**Background.** A long ball screw, 63 mm across, turns at up to 2,400 rpm inside a hollow steel rod that slides over it at 1 m/s. The screw's free tip would whip, so this part steadies it against the rod's bore.

**Requirements**
- Rod: honed bore of 82.55 mm.
- Screw's tip: a sealed ball bearing 25 × 52 × 15, held on the tip by a 31 mm circlip above it. The screw's full diameter ends 6 mm below the bearing's lower face.
- The part must hold the bearing's outer ring, slide without scoring the rod, and not spin with the screw.
- Side load about 150 N.
- 5 to 85 °C inside the rod, greasy.
- Air in the rod must pass it freely as the rod moves.
- 12 a year.

The side load is small and the rod's bore mustn't be scored, so the slider is turned from acetal, which slides well on steel.

Acetal grows far more than steel. At 81.9 mm it has 0.65 mm of play cold; from 20 to 85 °C it gains 0.59 mm and the rod 0.06 mm, which leaves 0.12 mm. A 6 mm groove, 77 mm across, takes a sprung glide ring that fills the play when cold and keeps the slider from spinning.

The bearing presses into a 51.92 mm seat against a shoulder bored to 44 mm, clear of the screw's circlip. A bore circlip closes the other side. The lower end stops 1 mm above the screw's full diameter.

The press alone doesn't hold the ring when warm: from 20 to 85 °C the seat gains 0.37 mm and the bearing 0.04 mm, so the 0.08 mm of press is gone at about 36 °C, and at 85 °C the ring is 0.25 mm loose and could turn and wear the acetal. So the seat has a groove 55.1 mm across and 2.7 mm wide, halfway along the bearing, for a 52 × 2 mm NBR O-ring, which goes in before the bearing. The ring squeezes it by 0.41 mm when cold and still by 0.27 mm at 85 °C, so it grips throughout.

Ten 6 mm holes on a 66 mm circle pass the air. They are 283 mm² against the rod's 5,350 mm², so 1 m/s becomes 19 m/s, and each keeps at least 2.4 mm of wall to every groove.

The model, in FreeCAD:

```python
"""Tip slider."""

import math

import FreeCAD as App
import Part
from FreeCAD import Vector

EDGE = 1
LEAD_IN = 1
EDGE_BREAK = 0.5  # of the cut edges that a hand meets
SLIDER_D, GLIDE_SEAT, GLIDE_Z, GLIDE_W = 81.9, 77, 5, 6  # the acetal needs its play when warm; the glide ring takes it up, and keeps the slider from spinning
SLIDER_Z, SLIDER_TOP = -5, 24
SLIDER_OUTSIDE = [(SLIDER_D, GLIDE_Z), (GLIDE_SEAT, GLIDE_Z + GLIDE_W), (SLIDER_D, SLIDER_TOP)]
SLIDER_BORE = [(51.92, -2.15), (55, 0), (51.92, 6.15), (55.1, 8.85), (51.92, 15.05), (44, SLIDER_TOP)]  # an O-ring in the 55.1 groove grips the bearing when the warm seat lets go
SLIDER_VENTS, SLIDER_VENT_D, SLIDER_VENT_PCD = 10, 6, 66


def ring(diameter, count, z):
    angles = [2 * math.pi * k / count for k in range(count)]
    return [Vector(diameter / 2 * math.cos(a), diameter / 2 * math.sin(a), z) for a in angles]


def contour(rows, z, side, edge):
    """(radius, z) along an outside (side 1) or a bore (side -1); standing corners are chamfered, those of grooves are not, and a shoulder over a relief is broken."""
    radii = [d / 2 for d, _ in rows]
    groove = [0 < k < len(rows) - 1 and r > 0 and side * (radii[k - 1] - r) > 0 < side * (radii[k + 1] - r) for k, r in enumerate(radii)]
    points = []
    for k, (r, (_, top)) in enumerate(zip(radii, rows)):
        for other, at, way in ((k - 1, z, 1), (k + 1, top, -1)):
            step = (0 if groove[other] else side * (r - radii[other])) if 0 <= other < len(rows) else r
            shoulder = side > 0 and 0 <= other < len(rows) and groove[other] and r > radii[other - way]
            size = min(edge, EDGE_BREAK if shoulder else step / 2)
            points += [(r - side * size, at), (r, at + way * size)][::way] if size > 0 else [(r, at)]
        z = top
    return points


def section(points):
    corners = [Vector(r, 0, z) for r, z in points]
    return Part.Face(Part.makePolygon(corners + corners[:1]))


profile = section(contour(SLIDER_OUTSIDE, SLIDER_Z, 1, EDGE) + contour(SLIDER_BORE, SLIDER_Z, -1, LEAD_IN)[::-1])
slider = profile.revolve(Vector(0, 0, 0), Vector(0, 0, 1), 360)
vents = [Part.makeCylinder(SLIDER_VENT_D / 2, SLIDER_TOP - SLIDER_Z, spot) for spot in ring(SLIDER_VENT_PCD, SLIDER_VENTS, SLIDER_Z)]

result = slider.cut(vents)
Part.show(result)
```
